- Holds a lipstick's wax bullet and carries it up and down 31 mm. Heights are from the axis of its two drive lugs.
- Bullet: 12.7 mm in diameter, 4 g, with a 13 mm plain foot pushed in cold from above. It takes 3 N from the lips.
- Guide tube: 14.05 mm bore, 15.75 mm outside, with two opposed slots 3.3 mm wide.
- Spiral round it: 15.9 mm bore, with two tracks 3.3 mm wide. Webs at the tracks' entry leave 17.01 mm across for the lugs.
- Raised, the case's rim is at 5.5 mm; the cup should clear it by at least 2 mm. Lowered, there is 20 mm of room below.
- End stops: 0.3 N·m through the lugs, at about 8.1 mm radius.
- The shop's moulds don't fill walls much under 0.7 mm.
- Number needed: 2,000,000 a year.

The bore and the bullet leave little room, so the wall is 0.7 mm, in PP, which this shop can fill at that thickness. The cup is 13.9 mm outside and 18 mm high. Its rim is 8.5 mm above the lugs, 3 mm clear of the case.

The socket is 13 mm deep and 12.5 mm wide, 0.2 mm tight on the wax, with a 12.7 mm mouth to lead it in. Four wedge ribs bite up to 1.2 mm into the foot, and a 3 mm hole in the floor lets the air out.

The lugs are 3 mm round and 16.7 mm over their tips: 0.4 mm into each track, yet 0.31 mm clear of the webs in all. A chamfer on top of each tip centres the cup as it enters. At the stops each lug takes 300 / 16.2 = 18.5 N, or 2.6 MPa in shear.

The mould opens along the lugs. The gate is on a 13.2 mm heel, so its stub can't scrape the guide tube.

The part in CadQuery (millimetres):

```python
"""Cup. Z = 0 is its lower end; the lugs' axis, from which the brief takes heights, is at LUG_Z."""

import math
import cadquery as cq

DRAFT, BORE_DRAFT = 0.6, 0.1  # degrees; the second is on the socket's polished core
SLEEVE_D = 18
BULLET_D = 12.7  # the cup's mouth: standard 12.7 mm lipstick cup
CUP_D = 13.9
CUP_EDGE = 0.2
SOCKET_D, SOCKET_LEAD_IN = 12.5, 1.5  # grips the bullet's foot
CUP_H, CUP_DEPTH, CUP_FLOOR, SKIRT_BORE, VENT_D = 18, 13, 0.8, 11.8, 3
HEEL_D, HEEL_H = 13.2, 1.2  # a step that keeps the gate's stub off the guide tube
CUP_RIBS, CUP_RIB_W, CUP_RIB_DEEP, CUP_RIB_H = 4, 0.6, 1.2, 10
LUG_D, LUG_SPAN, LUG_Z = 3, 16.7, 9.5  # 0.3 clear between the spiral's webs
LUG_LEAD_IN, LUG_RAMP = 0.2, 0.5  # a chamfer on top of each tip centres the cup between the webs
BORE_TAPER = math.tan(math.radians(BORE_DRAFT))


def turned(*profile):
    """A round block through (diameter, height) points, from the bottom up."""
    points = [(0, profile[0][1]), *[(d / 2, z) for d, z in profile], (0, profile[-1][1])]
    return cq.Workplane("XZ").polyline(points).close().revolve(360, (0, 0, 0), (0, 1, 0))


def socket(grip=0):
    """The profile of the cup's socket, from its floor to its mouth."""
    deep = CUP_DEPTH - SOCKET_LEAD_IN
    return (SOCKET_D + grip - 2 * BORE_TAPER * deep, 0), (SOCKET_D + grip, deep), (BULLET_D + grip, CUP_DEPTH)


def cup_ribs():
    """Wedges on the cup's floor that bite into the bullet's foot."""
    wall = SOCKET_D / 2
    rib = (
        cq.Workplane("XZ")
        .polyline([(wall - CUP_RIB_DEEP, 0), (wall, 0), (wall, CUP_RIB_H)])
        .close()
        .extrude(CUP_RIB_W / 2, both=True)
    )
    ribs = cq.Workplane("XY")
    for i in range(CUP_RIBS):
        ribs = ribs.add(rib.rotate((0, 0, 0), (0, 0, 1), 45 + 360 * i / CUP_RIBS))
    return ribs.combine()


floor, lug_top = CUP_H - CUP_DEPTH, LUG_Z + LUG_D / 2
lugs = (
    cq.Workplane("YZ", origin=(0, 0, LUG_Z))
    .circle(LUG_D / 2)
    .extrude(SLEEVE_D / 2, both=True)
    .intersect(turned((LUG_SPAN, 0), (LUG_SPAN, lug_top - LUG_RAMP), (LUG_SPAN - 4 * LUG_LEAD_IN, lug_top + LUG_RAMP)))
)
cup = (
    turned((HEEL_D, 0), (HEEL_D, HEEL_H), (CUP_D, 2 * HEEL_H), (CUP_D, CUP_H))
    .union(lugs)
    .faces(">Z")
    .edges()
    .fillet(CUP_EDGE)
    .cut(cq.Workplane("XY").circle(SKIRT_BORE / 2).extrude(floor - CUP_FLOOR, taper=DRAFT))
    .cut(cq.Workplane("XY").circle(VENT_D / 2).extrude(floor))
    .cut(turned(*socket()).translate((0, 0, floor)))
    .union(cup_ribs().translate((0, 0, floor)))
)

result = cup
```
